At the inner end of a drive wheel's shaft, a tapered roller bearing, a gear and a spacer are clamped against a second bearing. This part closes that stack.

- Bearing inner ring: bore 35 mm, end face about 46 mm across. Beyond that diameter the rollers and cage turn differently.
- The shaft ends 0.5 mm inside that face, with a central M10 thread, 21 mm deep.
- A fixed cover surrounds the end: a Ø62 pocket whose floor lies 9.5 mm beyond the bearing's face. Nothing may touch it.
- When the vehicle skids sideways, the wheel pulls the shaft outward with up to 7.4 kN, and all of it passes through this part.
- Runs in gear oil, turns both ways. 400 a year.

Only 9.5 mm lie between bearing and cover, so a normal screw head on top of a washer has no room. A countersunk M10 does: its Ø22.4 head sinks flush into a washer 7.5 mm thick, and 2 mm of running gap remain.

The outside is Ø44. That covers the inner ring's face from its 35 mm bore outward and stays inside the 46 mm where the cage begins. Under 7.4 kN the shear round the bore's edge is only 7,400 / (π × 35 × 7.5) = 9 MPa. Bending counts for more, and the screw's own pull is the greater load: it is tightened to 15 kN, about 35 N m, twice the skid's pull, so that the stack stays shut. The head presses at Ø16.7 on average, and the inner ring, whose bore has a rounded edge, bears from about Ø38 outward: a lever of 10.65 mm. On a cut through the axis that makes 15,000 × 10.65 / π = 50,800 N mm, over a section modulus of 240 mm³ with the hole and cone taken out, or about 210 MPa. Normalised C45 yields at about 305 MPa, so plain C45, turned from bar, is enough. The thickness serves this and the screw head: below its cone 1.8 mm of straight Ø11 hole remain.

The face is flat right across. Because the shaft stops 0.5 mm short, the screw's pull goes into the stack and not into the shaft's end.

The part in build123d (millimetres):

```python
"""Shaft washer."""

from build123d import *

CLEAR = {3: 3.4, 4: 4.5, 5: 5.5, 6: 6.6, 8: 9, 10: 11, 12: 13}
SUNK_HEAD = 2.24  # ISO 10642, in diameters


def section(*corners):
    """Half a turned piece, from corners (diameter, z); a third value is a chamfer, or a radius if negative."""
    spots = [Vector(c[0] / 2, c[1]) for c in corners]
    points, rounds = [], []
    for k, (corner, spot) in enumerate(zip(corners, spots)):
        size = corner[2] if len(corner) > 2 else 0
        if size > 0:
            points += [spot + (other - spot).normalized() * size for other in (spots[k - 1], spots[(k + 1) % len(spots)])]
        else:
            points.append(spot)
            rounds += [(spot, -size)] if size else []
    with BuildSketch(Plane.XZ) as half:
        with BuildLine():
            Polyline(*points, close=True)
        make_face()
        for spot, radius in rounds:
            fillet(half.vertices().sort_by_distance(spot)[0], radius)
    return half.sketch


END_WASHERS = {"steering": (6, 32, 4.5), "motor": (4, 20, 4), "wheel": (10, 44, 7.5)}  # screw, outside, thickness


def end_washer_section(kind):
    screw, outside, thickness = END_WASHERS[kind]
    head = SUNK_HEAD * screw
    return section((CLEAR[screw], 0), (outside, 0, 0.3), (outside, thickness, 0.5), (head, thickness), (CLEAR[screw], thickness - (head - CLEAR[screw]) / 2))


with BuildPart() as washer:
    revolve(end_washer_section("wheel"))

result = washer.part
```
